Two radio aerials hang beside the front legs of a drone, and each needs a holder.
- The leg is a carbon tube, 18 mm outside, ground to 0.05 mm. It is highly stressed on landing and must not be drilled or notched between its ends.
- The aerial weighs 12 g and is 110 long. It has an M6 x 0.75 thread, 13 long, above a 10 mm shoulder, and a nut 10 across flats and 3.2 thick. It hangs parallel to the leg, with its axis 20 from the leg's.
- Its height on the leg is set at assembly and may be changed later with a hex key.
- Vibration from the rotors, rain, and now and then a knock from a branch.
- 240 a year.

Since the leg may not be drilled, the holder has to grip by friction: a slit ring with one pinch screw. All its features but the screw hole lie in one flat outline, so it is milled from 8 mm of 6061-T6, with the screw hole drilled from the side. It is tumbled, then anodised all over, bore included: in the rain bare aluminium corrodes against carbon, and grinding has laid the leg's fibres open. A scratch through the coat would let that start, so the screw is slackened fully before the collar is moved along the leg.

The bore is 18.2, which slides on easily, and the slit is 2 mm wide, to let it close those 0.2 mm. To bend round the tube, the ring closes by 0.2 x 3.14 = 0.63 mm at its middle line, 10.5 from the axis, and by twice that, about 1.25 mm, at the lugs' tips. In a 1 mm slit the tips would meet 0.25 mm too soon and take part of the screw's pull away from the grip; in this one they stay 0.75 mm apart. Each lug is still 3.5 thick. The ring is 24 outside, 2.9 thick, so it bends round the tube without much effort from the screw.

Two lugs stand out to 21 mm. An M3 screw crosses them at 17; one lug has a clearance hole and the other is tapped, so there is no nut to lose.

The aerial's tab is 12 wide with a 6.2 hole at 20 mm. Eight millimetres of tab and the 3.2 nut use 11.2 of the 13 mm thread. The inside corners are rounded to 3.2 mm, within reach of a 6 mm cutter.

CAD program (FreeCAD, mm):

```python
"""Aerial collar. Grips a front leg; the aerial hangs from its tab, on the inner side. Anodised, bore included."""

import math
import FreeCAD as App
import Part
from FreeCAD import Vector

CLEAR = {3: 3.4, 4: 4.5, 5: 5.5}  # clearance holes
SLIT = 2  # the lugs' tips close by 1.25 as the ring grips
GEAR_D = 18
SLIP = 0.2  # a slit collar's bore over its stock tube
COLLAR_OD = 24
COLLAR_T = 8
AERIAL_OFF = 20
PINCH_OFF = 17
PINCH_END = 21
PINCH_W, AERIAL_HOLE = 9, 6.2
TAB_R = 6
LUG_R = 1
FILLET = 3.2


def line(a, b):
    return Part.LineSegment(a, b).toShape()


def arc(a, mid, b):
    return Part.Arc(a, mid, b).toShape()


def short_arc(centre, a, b):
    """The arc of less than half a turn from a to b."""
    way = (a - centre) + (b - centre)
    way.normalize()
    return arc(a, centre + way * (a - centre).Length, b)


def flip_x(p):
    return Vector(-p.x, p.y, p.z)


def flip_y(p):
    return Vector(p.x, -p.y, p.z)


ring_r = COLLAR_OD / 2
bore_r = (GEAR_D + SLIP) / 2
lug_x = PINCH_W / 2
slit_x = SLIT / 2
origin = Vector(0, 0, 0)

# fillet from lug to ring, on the tab's side
lug_c = Vector(-lug_x - FILLET, math.sqrt((ring_r + FILLET) ** 2 - (lug_x + FILLET) ** 2), 0)
lug_side = Vector(-lug_x, lug_c.y, 0)
lug_ring = lug_c * (ring_r / (ring_r + FILLET))

# fillet from ring to tab, on the lugs' side
tab_c = Vector(-math.sqrt((ring_r + FILLET) ** 2 - (TAB_R + FILLET) ** 2), TAB_R + FILLET, 0)
tab_side = Vector(tab_c.x, TAB_R, 0)
tab_ring = tab_c * (ring_r / (ring_r + FILLET))
tab_end = Vector(-AERIAL_OFF, TAB_R, 0)

# lug tip and slit
round_c = Vector(-lug_x + LUG_R, PINCH_END - LUG_R, 0)
round_top = Vector(round_c.x, PINCH_END, 0)
round_side = Vector(-lug_x, round_c.y, 0)
slit_top = Vector(-slit_x, PINCH_END, 0)
slit_bore = Vector(-slit_x, math.sqrt(bore_r ** 2 - slit_x ** 2), 0)

plan = Part.Wire([
    line(slit_bore, slit_top),
    line(slit_top, round_top),
    short_arc(round_c, round_top, round_side),
    line(round_side, lug_side),
    short_arc(lug_c, lug_side, lug_ring),
    short_arc(origin, lug_ring, tab_ring),
    short_arc(tab_c, tab_ring, tab_side),
    line(tab_side, tab_end),
    arc(tab_end, Vector(-AERIAL_OFF - TAB_R, 0, 0), flip_y(tab_end)),
    line(flip_y(tab_end), flip_y(tab_side)),
    short_arc(flip_y(tab_c), flip_y(tab_side), flip_y(tab_ring)),
    arc(flip_y(tab_ring), Vector(ring_r, 0, 0), flip_x(lug_ring)),
    short_arc(flip_x(lug_c), flip_x(lug_ring), flip_x(lug_side)),
    line(flip_x(lug_side), flip_x(round_side)),
    short_arc(flip_x(round_c), flip_x(round_side), flip_x(round_top)),
    line(flip_x(round_top), flip_x(slit_top)),
    line(flip_x(slit_top), flip_x(slit_bore)),
    arc(flip_x(slit_bore), Vector(0, -bore_r, 0), slit_bore),
])
collar = Part.Face(plan).extrude(Vector(0, 0, COLLAR_T))
collar = collar.cut(Part.makeCylinder(AERIAL_HOLE / 2, COLLAR_T, Vector(-AERIAL_OFF, 0, 0)))

pinch = Vector(0, PINCH_OFF, COLLAR_T / 2)
collar = collar.cut(Part.makeCylinder(CLEAR[3] / 2, PINCH_W, pinch, Vector(1, 0, 0)))
collar = collar.cut(Part.makeCylinder(1.5, PINCH_W, pinch, Vector(-1, 0, 0)))

result = collar
Part.show(result)
```
